This plate closes the rear of a splash-proof 60 mm servo motor, 20,000 a year, and carries a ball bearing, 26 mm outside, 8 wide and free to slide in its seat, under 120 N radial load, with a spring washer in a 1.3 mm gap behind it. From the cover joint at z = 0, z toward the rotor, the bearing starts at 0.3, the housing (53 H7 bore) ends at 3.5, and terminals fill radii 17 to 23.2 beyond 2.2; the outline is 60 across with 38.4 flats, M3 screws pass at (±16.5, ±26.5) and (±26.5, ±16.5), and power cores enter from -x. Behind z = 0 come a cover with a 50 mm bore and an encoder carrier with an 18.92 pilot, M2.5 screws at radius 17.5 (105 and 285 degrees) and a 2 mm peg at radius 20 (350 degrees); a 2.5 mm dowel sits at radius 27.9 (22 degrees), and an earth core must reach the rear face.

Many bosses and hollows at 20,000 a year suit a die casting in A380, with stock left where it is turned. The land's cut runs out across the joint face at z = 0, and a casting that began at that face would leave the tool nothing to take off, so it begins 0.5 mm behind it. The joint flange is 3.5 mm thick once both its faces are turned. A 52.97 spigot, 3 mm long, centres the plate in the housing.

The bearing seat is 26.01 mm, so the outer ring can slide under the washer. Its floor lies at z = -1, which leaves the 1.3 mm gap. The 19 mm bore for the encoder carrier is cut in the same pass as the seat, so both share one axis.

To give the terminals room, the web is hollowed to z = 0.8. A 49.7 mm land on the rear restores its thickness to 3.5 mm and enters the cover. Bosses rise from the hollow only where the encoder and earth screws need thread. A notch in the spigot, 14 mm wide and 2 deep, lets the power cores in, and a 6.6 mm hole takes the earth core through to the rear.

The model, in FreeCAD:

```python
"""Bearing plate."""

from math import cos, radians, sin, tan
import FreeCAD as App
import Part
from FreeCAD import Vector

FRAME = 60
FLAT_W = 38.4
RECESS = 23.3
EDGE_R = 1
SCREW_OUT, SCREW_ALONG = 26.5, 16.5
M3_CLEAR = 3.4
STOCK = 0.5  # machining stock on the die castings
DRAFT_OUT, DRAFT_IN = 1.5, 3
LEAD_IN = 0.4
SPIGOT_PLAY = 0.03
PLATE_T = 3.5
REGISTER_D = 53  # rear bore of the housing; the stator stops on its shoulder
GROOVE_ANGLE = 22
DOWEL, DOWEL_R, DOWEL_FIT = (2.5, 6), 27.9, 0.02
REAR_BEARING = (10, 26, 8)
REAR_SEAT_PLAY = 0.01
LAND_H, LAND_D, PLATE_WEB, PLATE_HOLE_D, WASHER_FLOOR = 2.7, 49.7, 3.5, 19, -1
REAR_BOSS_D, REAR_BOSS_H, REAR_SPIGOT_H, REAR_ROOM_D = 29.8, 7, 3, 48.6
SPIGOT_NOTCH_W, SPIGOT_NOTCH_H = 14, 2  # way for the power cores
EARTH_R, EARTH_ANGLE, EARTH_BOSS_D, EARTH_BOSS_H = 18.5, 230, 6.4, 1.8
EARTH_WAY_AT, EARTH_WAY_D, ENCODER_BOSS_H = Vector(-19.6, 0, 0), 6.6, 2.2  # the earth core and its lug pass through the plate
ENCODER_SCREW_R = 17.5
ENCODER_SCREW_ANGLE = 105
CARRIER_BOSS_D = 6.4
PEG_R = 20
PEG_ANGLES = (350, 140)
PLATE_PEG_HOLE = 2.3


def turned(x, y, angle):
    """The point (x, y), turned about z."""
    return App.Rotation(Vector(0, 0, 1), angle).multVec(Vector(x, y, 0))


FRONT_SCREWS = [turned(-SCREW_ALONG, -SCREW_OUT, 90 * k) for k in range(4)]
COVER_SCREWS = [turned(SCREW_ALONG, -SCREW_OUT, 90 * k) for k in range(4)]
ENCODER_SCREWS = [turned(ENCODER_SCREW_R, 0, ENCODER_SCREW_ANGLE + 180 * k) for k in range(2)]
PEGS = [turned(PEG_R, 0, angle) for angle in PEG_ANGLES]
EARTH_AT = turned(EARTH_R, 0, EARTH_ANGLE)
DOWEL_AT = turned(DOWEL_R, 0, GROOVE_ANGLE)


def outline(corners, point):
    """A wire through corners (x, y), or (x, y, radius) where the corner is rounded; point(x, y) gives the place in space."""
    points = [point(*corner[:2]) for corner in corners]
    rounds = []
    for i, corner in enumerate(corners):
        at = points[i]
        if len(corner) < 3:
            rounds.append((at, None, at))
            continue
        radius = corner[2]
        before = (points[i - 1] - at).normalize()
        after = (points[(i + 1) % len(points)] - at).normalize()
        half = before.getAngle(after) / 2
        reach = radius / tan(half)
        middle = at + (before + after).normalize() * (radius / sin(half) - radius)
        rounds.append((at + before * reach, middle, at + after * reach))
    edges = []
    for i, (start, middle, end) in enumerate(rounds):
        edges.append(Part.LineSegment(rounds[i - 1][2], start).toShape())
        if middle is not None:
            edges.append(Part.Arc(start, middle, end).toShape())
    return Part.Wire(edges)


def revolved(corners):
    """Half a section (radius, height), revolved about z."""
    section = Part.Face(outline(corners, lambda r, z: Vector(r, 0, z)))
    return section.revolve(Vector(0, 0, 0), Vector(0, 0, 1), 360)


def around(corners, count):
    """The corners of one sector, repeated round the axis."""
    turns = [radians(360 * k / count) for k in range(count)]
    return [(x * cos(a) - y * sin(a), x * sin(a) + y * cos(a), *rest) for a in turns for x, y, *rest in corners]


def body_corners(inset=0):
    """The section that flange skirt, housing, bearing plate, gasket and cover share, drawn in by inset."""
    side, flat = FRAME / 2 - inset, FLAT_W / 2 - inset
    recess = RECESS - inset * tan(radians(22.5))
    outer, inner = EDGE_R - inset, EDGE_R + inset
    return around([(side, -flat, outer), (side, flat, outer), (recess, flat, inner), (flat, recess, inner)], 4)


def turned_away(contour, outside):
    """The ring of metal that a turned contour takes off."""
    start, end = contour[0], contour[-1]
    return revolved([*contour, (end[0], start[1])] if outside else [*contour, (0, end[1]), (0, start[1])])


def boss_outline(place, radius, z):
    """A boss round its screw, running inwards into the bearing boss."""
    along = Vector(place).normalize()
    across = Vector(-along.y, along.x, 0) * radius
    up = Vector(0, 0, z)
    start, end = place * 0.6 + up, place + up
    return Part.Wire([
        Part.LineSegment(start - across, end - across).toShape(),
        Part.Arc(end - across, end + along * radius, end + across).toShape(),
        Part.LineSegment(end + across, start + across).toShape(),
        Part.LineSegment(start + across, start - across).toShape(),
    ])


def plate_room():
    """Room for the phase leads, with bosses for the encoder screws and the earth screw."""
    room, boss, top, web = REAR_ROOM_D / 2, REAR_BOSS_D / 2, PLATE_T + REAR_SPIGOT_H, PLATE_WEB - LAND_H
    bosses = [(place, CARRIER_BOSS_D, ENCODER_BOSS_H) for place in ENCODER_SCREWS] + [(EARTH_AT, EARTH_BOSS_D, EARTH_BOSS_H)]
    hollow = revolved([(boss, top), (boss + 0.35, web, 1), (room - 0.35, web, 1), (room, top)])
    for place, size, height in bosses:
        radius = (size + 0.4) / 2
        draft = (height - web + 1) * tan(radians(DRAFT_IN))
        block = Part.makeLoft([boss_outline(place, radius, web - 1), boss_outline(place, radius - draft, height)], True, True)
        walls = (hollow.Shells[0], block.Shells[0])
        hollow = hollow.cut(block)
        # Round the edges where the boss meets the floor and the wall of the room
        feet = []
        for edge in hollow.Edges:
            middle = Part.Vertex(edge.valueAt((edge.FirstParameter + edge.LastParameter) / 2))
            if all(wall.distToShape(middle)[0] < 1e-3 for wall in walls):
                feet.append(edge)
        hollow = hollow.makeFillet(0.55, feet)
    return hollow


def plate_casting():
    land, spigot, boss = LAND_D / 2 + STOCK, REGISTER_D / 2 + STOCK, REAR_BOSS_D / 2
    seat, hole, top = REAR_BEARING[1] / 2 - 0.3, PLATE_HOLE_D / 2, PLATE_T + REAR_SPIGOT_H
    # Joint flange, with stock on both faces
    draft = (PLATE_T + 2 * STOCK) * tan(radians(DRAFT_OUT))
    casting = Part.makeLoft([outline(body_corners(), lambda x, y: Vector(x, y, -STOCK)),
                             outline(body_corners(draft), lambda x, y: Vector(x, y, PLATE_T + STOCK))], True, True)
    casting = casting.fuse(revolved([(0, -LAND_H - STOCK), (land - 0.15, -LAND_H - STOCK), (land, 0), (spigot, PLATE_T), (spigot - 0.1, top), (boss, top),
                                     (boss - 0.1, REAR_BOSS_H, 0.5), (0, REAR_BOSS_H)])).removeSplitter()
    casting = casting.cut(plate_room())
    # Notch in the spigot, behind the housing's window
    half, floor = SPIGOT_NOTCH_W / 2, top - SPIGOT_NOTCH_H
    notch = outline([(-half, floor, 0.8), (half, floor, 0.8), (half + 0.5, top + 1), (-half - 0.5, top + 1)],
                    lambda y, z: Vector(-ENCODER_SCREW_R, y, z))
    casting = casting.cut(Part.Face(notch).extrude(Vector(-FRAME / 2, 0, 0)))
    # Cored bearing bore
    return casting.cut(revolved([(0, REAR_BOSS_H), (seat, REAR_BOSS_H), (seat - 0.45, WASHER_FLOOR + STOCK, 0.8), (hole - 0.3, WASHER_FLOOR + STOCK),
                                 (hole - 0.6, -LAND_H - STOCK), (0, -LAND_H - STOCK)]))


def plate_cuts():
    """The bearing plate's turned contours (radius, height), each in the direction of its cut."""
    land, spigot, top = LAND_D / 2, (REGISTER_D - SPIGOT_PLAY) / 2, PLATE_T + REAR_SPIGOT_H
    seat, hole = (REAR_BEARING[1] + REAR_SEAT_PLAY) / 2, PLATE_HOLE_D / 2
    return {"land": [(0, -LAND_H - STOCK), (0, -LAND_H), (land - LEAD_IN, -LAND_H), (land, -LAND_H + LEAD_IN), (land, 0), (FRAME * 0.7, 0)],
            "spigot": [(spigot - LEAD_IN, top), (spigot, top - LEAD_IN), (spigot, PLATE_T), (FRAME * 0.7, PLATE_T)],
            "bearing seat": [(seat + LEAD_IN, REAR_BOSS_H), (seat, REAR_BOSS_H - LEAD_IN), (seat, WASHER_FLOOR), (hole, WASHER_FLOOR), (hole, -LAND_H - STOCK)]}


plate = plate_casting()
for name, contour in plate_cuts().items():
    plate = plate.cut(turned_away(contour, name != "bearing seat"))
for places, size in ((FRONT_SCREWS + COVER_SCREWS, M3_CLEAR), (ENCODER_SCREWS, 2.5), ([EARTH_AT], 3), ([EARTH_WAY_AT], EARTH_WAY_D),
                     (PEGS[:1], PLATE_PEG_HOLE), ([DOWEL_AT], DOWEL[0] - DOWEL_FIT)):
    for place in places:
        plate = plate.cut(Part.makeCylinder(size / 2, 30, place - Vector(0, 0, 10)))

result = plate.removeSplitter()
Part.show(result)
```
